Mains enters a benchtop robot through a window in its painted rear panel. The part closes that window from inside, and carries inlet, switch and the chassis earth.

Positions are x from the panel's middle and y up from the bench, seen from behind.

- Window: 185 x 66, corners R18, centred at (−144.5, 53.5).
- Panel fixings at the window's corners: two M3 studs at (−237, 19.5) and (−237, 87.5); two M3 screws from outside at (−52, 19.5) and (−52, 87.5).
- C14 inlet: opening 20 x 27.5 at (−194, 48), M3 screws 20 above and below, put in from outside.
- Snap-in rocker switch: opening 16 x 25 at (−225, 46), for a panel 1.5 thick.
- M4 earth stud at (−165, 30), with bare metal under its washer.
- Dry room; a plug is pushed in and pulled out. 400 a year.

An earth stud wants bare metal under its toothed washer, and a painted plate would have to be masked there. Galvanised sheet resists rust without paint, so the plate stays as cut. The switch's barbs set its thickness at 1.5 mm.

The outline is 197 x 79 mm, which overlaps the window by 6 mm at each side and 6.5 mm above and below. The fixings sit at the corners, where the window's R18 leaves panel metal for them.

All is flat, so the laser cuts the outline, both openings, the earth hole and two clearance holes for the studs. The other two panel screws and the inlet's screws come from outside and need threads, which 1.5 mm of sheet can't give. They get clinch nuts, in 4.2 mm holes drilled in a jig.

CAD program (FreeCAD, mm):

```python
"""Mains plate."""

import FreeCAD as App
import Part
from FreeCAD import Vector

CLEAR = {2.5: 2.9, 3: 3.4, 4: 4.5, 5: 5.5, 6: 6.6, 8: 9}
CLINCH_HOLE = {3: 4.2, 4: 5.4}


def grid(xs, ys, z=0):
    return [(x, y, z) for x in xs for y in ys]


def row(count, pitch, middle=0):
    return [middle + (k - (count - 1) / 2) * pitch for k in range(count)]


def both(v):
    return (-v, v)


PANEL_T = 1.5
WINDOW_AT = (-144.5, 53.5)
WINDOW = (185, 66)
MAINS_PLATE, MAINS_FIXINGS = (197, 79), grid(row(2, WINDOW[0], WINDOW_AT[0]), row(2, 68, WINDOW_AT[1]))
INLET_AT, INLET_CUT, INLET_FIXINGS = (-194, 48), (20, 27.5), grid((0,), both(20))  # IEC 60320 C14
ROCKER_AT, ROCKER_CUT = (-225, 46), (16, 25)
EARTH_AT = (-165, 30)
MAINS_HOLES = MAINS_FIXINGS[2:] + [(INLET_AT[0] + x, INLET_AT[1] + y, z) for x, y, z in INLET_FIXINGS]


def rounded_block(size, at, radius):
    """A block of the panel's thickness, centred on a point, with rounded corners."""
    corner = Vector(at[0] - size[0] / 2, at[1] - size[1] / 2, 0)
    block = Part.makeBox(size[0], size[1], PANEL_T, corner)
    upright = [e for e in block.Edges if e.BoundBox.ZLength > PANEL_T / 2]
    return block.makeFillet(radius, upright)


def spots(d, at):
    return [Part.makeCylinder(d / 2, PANEL_T, Vector(p[0], p[1], 0)) for p in at]


plate = rounded_block(MAINS_PLATE, WINDOW_AT, 3)
cuts = [
    rounded_block(INLET_CUT, INLET_AT, 2),
    rounded_block(ROCKER_CUT, ROCKER_AT, 0.5),
]
cuts += spots(CLEAR[4], [EARTH_AT])
cuts += spots(CLEAR[3], MAINS_FIXINGS[:2])
cuts += spots(CLINCH_HOLE[3], MAINS_HOLES)

result = plate.cut(cuts)
Part.show(result)
```
